Closing a 15 g indoor toy quadcopter from below, this part holds the cell, stands on the floor and takes 1.5 m falls, the push of a propeller onto its shaft and the charging plug's pull. In mm from the floor under the centre, nose to −y, the upper shell meets it at z=11.7 along (0,−13.3) (7.7,−10.7) (16.6,−19.3) (19.4,−16.6) (9.6,−4.5) (9.6,9.4) (19,16) (17,19.9) (5.3,14.8) (3.4,16.5), mirrored, with 2.6 mm bosses ending at z=9.8 at (±10.9,−10.2) and (±9.8,13.4) for 1.2 mm screws with 2.3 mm heads, and 8 mm motor rings with outward catch tabs, radius 4.35, tops at z=13.4. The 0.8 mm board lies under z=11.7, between the shells and out to that outline, as far as y=15.5 at the tail and 3.7 mm beyond each boss along the arm, lamps at (±9.3,−7.1) and (±6.4,12.4); 6 mm motors at (±18.5,±18.5) reach down to z=3.6, two 0.5 mm leads rising boss-side; the 15×19.5×6 mm cell lies 2.2 mm under the board from y=−9.2, the socket's 7.65 mm ears end at y=15.3; 200,000 a year.

One moulding does all these jobs if every hook and opening can be formed by steel moving along z. I choose PP, because it is light and its clips can bend, with walls of about 0.8 mm.

Four legs cage the motors. Three windows in each let air reach the can, and a fin on the boss side covers a channel, 1.3 to 1.5 mm wide, for the leads. Two ribs 0.2 mm under the motor pass a push on the shaft into the foot.

Each clip is a 0.7 mm band on two posts, clear of the leg. Its hook reaches in to radius 4.05 mm, 0.3 mm behind the tab's crest, and the band tilts out to pass it. The space between the posts lets mould steel rise under the hook, so no slide is needed.

The cradle's underside is at z = 1.9, clear of the floor. Behind it, cheeks close a bay around the socket's ears and take the plug's pull. Screw heads sink into posts, each under a 0.8 mm floor that clamps to the boss. Slots let the lamps shine down.

CAD program (build123d, mm):

```python
"""Lower shell."""

import functools
import math
from build123d import *

MOTOR_PITCH = 37
SEAM_Z = 11.7  # where the shells meet, and the top of the board
WALL = 0.8
DRAFT = 1.5
INSIDE_R = 0.25
HALF = MOTOR_PITCH / 2
FRONT_BOSS, REAR_BOSS = (10.9, -10.2), (9.8, 13.4)
CORNERS = {"front left": (-1, -1), "front right": (1, -1), "rear right": (1, 1), "rear left": (-1, 1)}
PLAN = [(0, -13.3, 2), (7.7, -10.7, 0), (16.6, -19.3, 0), (19.4, -16.6, 0), (9.6, -4.5, 12), (9.6, 9.4, 4.5),
        (19, 16, 0), (17, 19.9, 0), (5.3, 14.8, 1.5), (3.4, 16.5, 1.5)]
RING_R = 4
LEAD_IN = 0.3
TAB_Z = (12.3, 13, 13.4)
BOSS_END_Z = 9.8
TRAY_Z, TRAY_EDGE_R = 9.7, 0.4
CRADLE_W, CRADLE_Y, CRADLE_Z = 17.8, (-10.4, 12), 1.9
CRADLE_EDGE_R, CRADLE_BILGE_R = 1.4, 1.6
GAP_X, GAP_TOP_Z, GAP_R = (1.7, 5.5), 8, 0.4
GAP_END_Y = -7  # from here back the floor under the cell is closed
BAY_W, BAY_Z, BAY_END_Y, BAY_R = 9.5, 6.6, 16.25, 1.2  # housing of the charging socket: its cheeks and floor take the plug's pull and wrench
MOUTH_W = 4.6
LEG_END_R, LEG_END_Z, LEG_EDGE_R, LEG_BORE_R = 3.65, 2, 0.4, 3.01
WINDOW_W, WINDOW_TOP_Z, WINDOW_IN_R = 2.7, 9.4, 2.7
FOOT_D = 2.5
FIN_W, FIN_Z = 2.8, (LEG_END_Z, 6.5, TRAY_Z + 0.3)
FRONT_FIN, REAR_FIN = (4.4, 5.6, 7.9), (4.3, 4.9, 6.7)  # reach from the motor's axis at those heights
FIN_WALL, FIN_EDGE_R = 0.6, 0.7
CHANNEL_W, CHANNEL_Z, FUNNEL_W = 1.6, 2.75, 3  # way of the motor leads, and its mouth that gathers them as the shell goes on
TROUGH_W, TROUGH_X, TROUGH_Z = 2.3, (2.1, 4.9), 10  # room under the motor leads' solder joints, from the boss outward
AERIAL_ROOM_D = 1.6  # round the aerial's solder joint
REST_W, REST_R, REST_PLAY = 0.8, 1, 0.2  # two ribs under the motor's cap lead a push on the shaft into the foot
CLIP_R, CLIP_Z, CLIP_SPAN, CLIP_EDGE_R = (4.4, 5.1), (11, 14.4), 68, 0.3  # span: degrees to each side of the diagonal
CLIP_POST, CLIP_FOOT_Z, CLIP_ROOT_Z = 14, 9.6, 10.3  # a post's width in degrees; its underside, and where it leaves the leg
HOOK_R, HOOK_SPAN, HOOK_PLAY = 4.05, 18, 0.3  # the hook inside the band, and its play over the tab, which takes up the hook's dip as the band tilts out
POST_D, POST_Z, HEAD_SEAT_Z, HEAD_ROOM_D, SCREW_HOLE_D = 3.9, 8, 9, 2.55, 1.4
LIGHT_SLOT_W, LIGHT_SLOT_L, LIGHT_SLOT_R = 1.5, 2.9, 0.4
MOTOR_Z = 16.2
CAN_L = 12
CAP_PROUD = 0.6
BOARD_T = 0.8
BOARD_HOLE_D = 2.8
BOARD_Z = SEAM_Z - BOARD_T
BOARD_ARM = 3.7
AERIAL_PAD = (0, -11.4)
FRONT_LED, REAR_LED = (9.3, -7.1), (6.4, 12.4)
SOCKET_Y = 13.1
ON_BASE = (Align.CENTER, Align.CENTER, Align.MIN)


def tan(degrees):
    return math.tan(math.radians(degrees))


def motor_at(corner):
    return Vector(*CORNERS[corner]) * HALF


def boss_at(corner):
    side, end = CORNERS[corner]
    x, y = FRONT_BOSS if end < 0 else REAR_BOSS
    return Vector(side * x, y)


def heading(way):
    return math.degrees(math.atan2(way.Y, way.X))


def along_arm(corner):
    """On the motor's axis, with x pointing up the arm to the boss."""
    return Location(motor_at(corner), (0, 0, heading(boss_at(corner) - motor_at(corner))))


def outward(corner):
    """On the motor's axis, with x pointing out along the diagonal."""
    return Location(motor_at(corner), (0, 0, heading(motor_at(corner))))


def from_boss(corner):
    """On the boss, with x pointing down the arm to the motor."""
    return Location(boss_at(corner), (0, 0, heading(motor_at(corner) - boss_at(corner))))


def moved_left(before, point, after, by):
    """A polygon's corner when both its sides move to their left."""
    a, b = ((Vector(*q[:2]) - Vector(*p[:2])).normalized() for p, q in ((before, point), (point, after)))
    return Vector(*point[:2]) + Vector(-a.Y - b.Y, a.X + b.X) * (by / (1 + a.dot(b))), a.cross(b).Z > 0


def plan(inset, z, nose_back=0):
    """The shells' outline at height z, drawn in by inset."""
    half = [(x, y + nose_back * (k < 2), r) for k, (x, y, r) in enumerate(PLAN)]
    ring = half + [(-x, y, r) for x, y, r in half[:0:-1]]
    moved = [moved_left(ring[k - 1], ring[k], ring[(k + 1) % len(ring)], inset) for k in range(len(ring))]
    with BuildSketch(Plane.XY.offset(z)) as outline:
        Polygon(*[point for point, _ in moved], align=None)
        for (point, convex), (_, _, r) in zip(moved, ring):
            if r:
                fillet(outline.vertices().sort_by_distance(point)[0], r - inset if convex else r + inset)
    return outline.sketch


def turned(profile):
    """A solid of revolution about z from (radius, z) points."""
    with BuildPart() as body:
        with BuildSketch(Plane.XZ):
            Polygon(*profile, align=None)
        revolve(axis=Axis.Z)
    return body.part


def sector(profile, span, rounds=()):
    """Part of a ring, span degrees to each side of x, from (radius, z) points; rounds: (a point's number, its radius)."""
    with BuildPart() as body:
        with BuildSketch(Plane.XZ.rotated((0, 0, -span))) as section:
            Polygon(*profile, align=None)
            for k, r in rounds:
                fillet(section.vertices().sort_by_distance(profile[k])[0], r)
        revolve(axis=Axis.Z, revolution_arc=2 * span)
    return body.part


def drafted(x, y, z, radius=0, taper=DRAFT):
    """A block between the given x and y, of that size at z[0] and narrowing toward z[1]."""
    with BuildPart() as block:
        with BuildSketch(Plane.XY.offset(z[0])) as base:
            with Locations((sum(x) / 2, sum(y) / 2)):
                Rectangle(abs(x[1] - x[0]), abs(y[1] - y[0]))
            if radius:
                fillet(base.vertices(), radius)
        extrude(amount=z[1] - z[0], taper=taper)
    return block.part


def board_bounds(play=0):
    """What the board keeps of the shells' plan: short arms."""
    with BuildSketch() as bounds:
        Rectangle(MOTOR_PITCH, MOTOR_PITCH)
        for corner in CORNERS:
            with Locations(from_boss(corner) * Pos(BOARD_ARM + play, 0)):
                Rectangle(16, 16, align=(Align.MIN, Align.CENTER), mode=Mode.SUBTRACT)
    return bounds.sketch


def tray(inset=0):
    """The flat X under board and arms; with an inset, the room inside it."""
    bottom = TRAY_Z + inset
    with BuildPart() as body:
        loft([plan(inset + (SEAM_Z - bottom) * tan(DRAFT), bottom), plan(inset, SEAM_Z)], ruled=True)
        if not inset:
            chamfer([e for e in body.faces().sort_by(Axis.Z)[0].edges() if min(math.dist(tuple(e.center())[:2], tuple(motor_at(c))[:2]) for c in CORNERS) > 2], TRAY_EDGE_R)
    return body.part


def cradle(inset=0):
    """The cell's box and, behind it, the bay of the charging socket; with an inset, the room inside them."""
    top, w = BOARD_Z if inset else TRAY_Z + WALL, CRADLE_W / 2 - inset
    with BuildPart() as body:
        add(drafted((-w, w), (CRADLE_Y[0] + inset, CRADLE_Y[1] - inset), (top, CRADLE_Z + inset)))
        fillet(body.faces().sort_by(Axis.Z)[0].edges().filter_by(Axis.Y), CRADLE_BILGE_R - inset)
        for end in body.faces().filter_by(lambda f: abs(f.normal_at().Y) > 0.9):
            rim = body.faces().sort_by_distance(end.center())[0].edges().sort_by(Axis.Z)[:-1]
            fillet(rim, CRADLE_EDGE_R - inset)
        add(socket_bay(inset))
    return body.part


def fin(corner, inset=0):
    """The cover of the motor leads, with x pointing up the arm; with an inset, the channel inside it."""
    (z0, z1, z2), (r0, r1, r2) = FIN_Z, FRONT_FIN if CORNERS[corner][1] < 0 else REAR_FIN
    width, floor = (CHANNEL_W, CHANNEL_Z) if inset else (FIN_W, z0)
    top = SEAM_Z if inset else z2
    with BuildPart() as body:
        with BuildSketch(Plane.XZ):
            with BuildLine():
                ThreePointArc((r0 - inset, floor), (r1 - inset, z1 + inset / 2), (r2 - inset, z2 + inset))
                Polyline((r2 - inset, z2 + inset), *([(r2 - inset, top)] if inset else []), (1, top), (1, floor), (r0 - inset, floor))
            make_face()
        extrude(amount=width, both=True)
        add(drafted((0, r2 + 2), (-width / 2, width / 2), (SEAM_Z, floor), taper=DRAFT * 2 / 3), mode=Mode.INTERSECT)
        if not inset:
            fillet(body.edges().filter_by(lambda e: e.geom_type != GeomType.LINE and e.center().X > r0), FIN_EDGE_R)
        else:
            with BuildSketch(Plane.YZ.offset(1)):  # the funnel
                Polygon((-FUNNEL_W / 2, top), (-width / 2 + 0.1, TRAY_Z), (width / 2 - 0.1, TRAY_Z), (FUNNEL_W / 2, top), align=None)
            extrude(amount=RING_R - 0.9)
    return body.part


def trough():
    """Room under a motor's two solder joints, with x pointing down the arm."""
    return drafted(TROUGH_X, (-TROUGH_W / 2, TROUGH_W / 2), (BOARD_Z, TROUGH_Z), INSIDE_R)


def keel():
    """The wall under the trough, from the screw's post to the fin."""
    w = TROUGH_W / 2 + FIN_WALL
    return drafted((0.5, TROUGH_X[1] + WALL), (-w, w), (TRAY_Z + 0.1, TROUGH_Z - FIN_WALL), taper=30)


def leg():
    with BuildPart() as body:
        add(turned([(0, LEG_END_Z), (LEG_END_R, LEG_END_Z), (RING_R, SEAM_Z), (0, SEAM_Z)]))
        fillet(body.edges().sort_by(Axis.Z)[0], LEG_EDGE_R)
        with BuildSketch(Plane.XZ):
            with BuildLine():
                toe = RadiusArc((0, 0), (FOOT_D / 2, FOOT_D / 2), -FOOT_D / 2)
                Polyline(toe @ 1, (FOOT_D / 2 + 0.1, LEG_END_Z), (0, LEG_END_Z), (0, 0))
            make_face()
        revolve(axis=Axis.Z)
    return body.part


def leg_bore():
    """The motor's room in a leg, with x pointing up the arm."""
    with BuildPart() as room:
        add(turned([(0, CHANNEL_Z), (LEG_BORE_R, CHANNEL_Z), (LEG_BORE_R + 0.1, SEAM_Z - 2 * LEAD_IN), (LEG_BORE_R + 0.1 + LEAD_IN, SEAM_Z), (0, SEAM_Z)]))
        fillet(room.edges().sort_by(Axis.Z)[0], INSIDE_R)
        with PolarLocations(0, 2, 90):
            add(drafted((REST_R, LEG_END_R), (-REST_W / 2, REST_W / 2), (CHANNEL_Z, MOTOR_Z - CAN_L - CAP_PROUD - REST_PLAY)), mode=Mode.SUBTRACT)
    return room.part


def clip():
    """The band on its two posts, which hooks over the upper shell's tab, with x pointing outward."""
    (inner, outer), (low, high), catch, in_leg = CLIP_R, CLIP_Z, TAB_Z[2] + HOOK_PLAY, RING_R - 0.3
    with BuildPart() as band:
        add(sector([(in_leg, CLIP_FOOT_Z), (outer - 0.04, CLIP_FOOT_Z), (outer, SEAM_Z), (outer - 0.04, high), (inner, high), (inner, CLIP_ROOT_Z), (in_leg, CLIP_ROOT_Z)],
                   CLIP_SPAN, [(1, WALL), (3, CLIP_EDGE_R), (5, CLIP_EDGE_R)]))
        add(sector([(in_leg - 1, CLIP_FOOT_Z - 1), (outer + 1, CLIP_FOOT_Z - 1), (outer + 1, low), (in_leg - 1, low)], CLIP_SPAN - CLIP_POST), mode=Mode.SUBTRACT)
        add(sector([(HOOK_R, catch), (inner + 0.2, catch), (inner + 0.2, high), (inner - 0.05, high), (HOOK_R + 0.01, catch + 0.4)], HOOK_SPAN))
    return band.part


def screw_seat():
    """Pocket for the boss from above, and the hole for the screw."""
    r = BOARD_HOLE_D / 2
    return turned([(0, HEAD_SEAT_Z), (SCREW_HOLE_D / 2, HEAD_SEAT_Z), (SCREW_HOLE_D / 2 + 0.02, BOSS_END_Z), (r - 0.05, BOSS_END_Z), (r, BOARD_Z), (0, BOARD_Z)])


def light_slots():
    """Openings under the four lamps."""
    w, l, deep = LIGHT_SLOT_W / 2, LIGHT_SLOT_L / 2, (BOARD_Z, TRAY_Z)
    with BuildPart() as slots:
        for side in (-1, 1):
            add(drafted((side * (FRONT_LED[0] - 3), side * (FRONT_LED[0] + w)), (FRONT_LED[1] - l, FRONT_LED[1] + l), deep, LIGHT_SLOT_R))
            add(drafted((side * REAR_LED[0] - w, side * REAR_LED[0] + w), (REAR_LED[1] - 3, REAR_LED[1] + l), deep, LIGHT_SLOT_R))
    return slots.part


def aerial_room():
    x, y = AERIAL_PAD
    return Pos(x, y) * turned([(0, TRAY_Z), (AERIAL_ROOM_D / 2 - 0.03, TRAY_Z), (AERIAL_ROOM_D / 2, BOARD_Z), (0, BOARD_Z)])


def socket_bay(inset=0):
    """The block round the charging socket; with an inset, the room for its ears and the mouth for its body."""
    w, deep = BAY_W / 2 - inset, (BOARD_Z, BAY_Z + inset)
    with BuildPart() as bay:
        add(drafted((-w, w), (CRADLE_Y[1] - 2, BAY_END_Y - inset), deep, INSIDE_R if inset else BAY_R))
        if inset:
            add(drafted((-MOUTH_W / 2, MOUTH_W / 2), (SOCKET_Y, BAY_END_Y + 1), deep))
    return bay.part


def cradle_gaps():
    """The two gaps between the cradle's three ribs, rounded at the top and at the ribs' ends."""
    w, lean = (GAP_X[1] - GAP_X[0]) / 2, (GAP_TOP_Z - CRADLE_Z) * tan(DRAFT)
    half = [(w - lean, GAP_TOP_Z), (w, CRADLE_Z + GAP_R), (w + GAP_R, CRADLE_Z - GAP_R / 2)]
    with BuildPart() as gaps:
        with BuildSketch(Plane.XZ.offset(-GAP_END_Y)) as outline:
            with GridLocations(sum(GAP_X), 0, 2, 1):
                Polygon(*half, *[(-x, z) for x, z in half[::-1]], align=None)
            fillet([v for row in outline.vertices().group_by(Axis.Y)[1:] for v in row], GAP_R)
        extrude(amount=GAP_END_Y - CRADLE_Y[0] + 0.3)
    return gaps.part


def board_seat():
    with BuildPart() as seat:
        with BuildSketch(Plane.XY.offset(BOARD_Z)):
            add(board_bounds(0.15))
        extrude(amount=BOARD_T)
    return seat.part


def caged_leg(corner):
    """Leg, foot, fin and clip, with windows onto the motor."""
    arm = boss_at(corner) - motor_at(corner)
    windows = [a for a in range(0, 360, 90) if Vector(1, 0).rotate(Axis.Z, a).get_angle(arm) > 45]  # the fin takes the fourth's place
    with BuildPart() as body:
        with Locations(along_arm(corner)):
            add([leg(), fin(corner)])
        with Locations(outward(corner)):
            add(clip())
        with Locations(along_arm(corner)):
            add(leg_bore(), mode=Mode.SUBTRACT)
        with Locations(*[Location(motor_at(corner), (0, 0, a)) for a in windows]):
            add(drafted((WINDOW_IN_R, RING_R + 0.3), (-WINDOW_W / 2, WINDOW_W / 2), (LEG_END_Z, WINDOW_TOP_Z), taper=DRAFT / 2), mode=Mode.SUBTRACT)
    return body.part


def screw_post(corner):
    """The post round a screw's head, and the web that ties it to the cradle."""
    side, end = CORNERS[corner]
    boss, floor, r = boss_at(corner), TRAY_Z + WALL / 2, POST_D / 2
    with BuildPart() as post:
        with Locations(Location(boss, (0, 0, heading(Vector(side * (CRADLE_W / 2 - 1), CRADLE_Y[end > 0] - end) - boss)))):
            add(turned([(0, POST_Z), (r - 0.2, POST_Z), (r - 0.05, POST_Z + 0.15), (r, floor), (r - 0.03, BOARD_Z), (0, BOARD_Z)]))
            add(drafted((0, 3), (-WALL, WALL), (floor, POST_Z + 0.3)))
    return post.part


@functools.cache
def make_lower_shell():
    with BuildPart() as shell:
        add([tray(), cradle()])
        with Locations(*map(from_boss, CORNERS)):
            add(keel())
        add([tray(WALL), board_seat()], mode=Mode.SUBTRACT)
        add([screw_post(corner) for corner in CORNERS])
        add(cradle(WALL), mode=Mode.SUBTRACT)
        with Locations(*map(from_boss, CORNERS)):
            add(screw_seat(), mode=Mode.SUBTRACT)
            add(turned([(0, POST_Z), (HEAD_ROOM_D / 2 + 0.03, POST_Z), (HEAD_ROOM_D / 2, HEAD_SEAT_Z), (0, HEAD_SEAT_Z)]), mode=Mode.SUBTRACT)
        add([cradle_gaps(), light_slots(), aerial_room()], mode=Mode.SUBTRACT)
        with Locations(*map(motor_at, CORNERS)):
            Cylinder(LEG_END_R - 0.2, SEAM_Z, align=ON_BASE, mode=Mode.SUBTRACT)
        add([caged_leg(corner) for corner in CORNERS])
        add([along_arm(corner) * fin(corner, FIN_WALL) for corner in CORNERS], mode=Mode.SUBTRACT)
        with Locations(*map(from_boss, CORNERS)):
            add(trough(), mode=Mode.SUBTRACT)
    return shell.part


result = make_lower_shell()
```
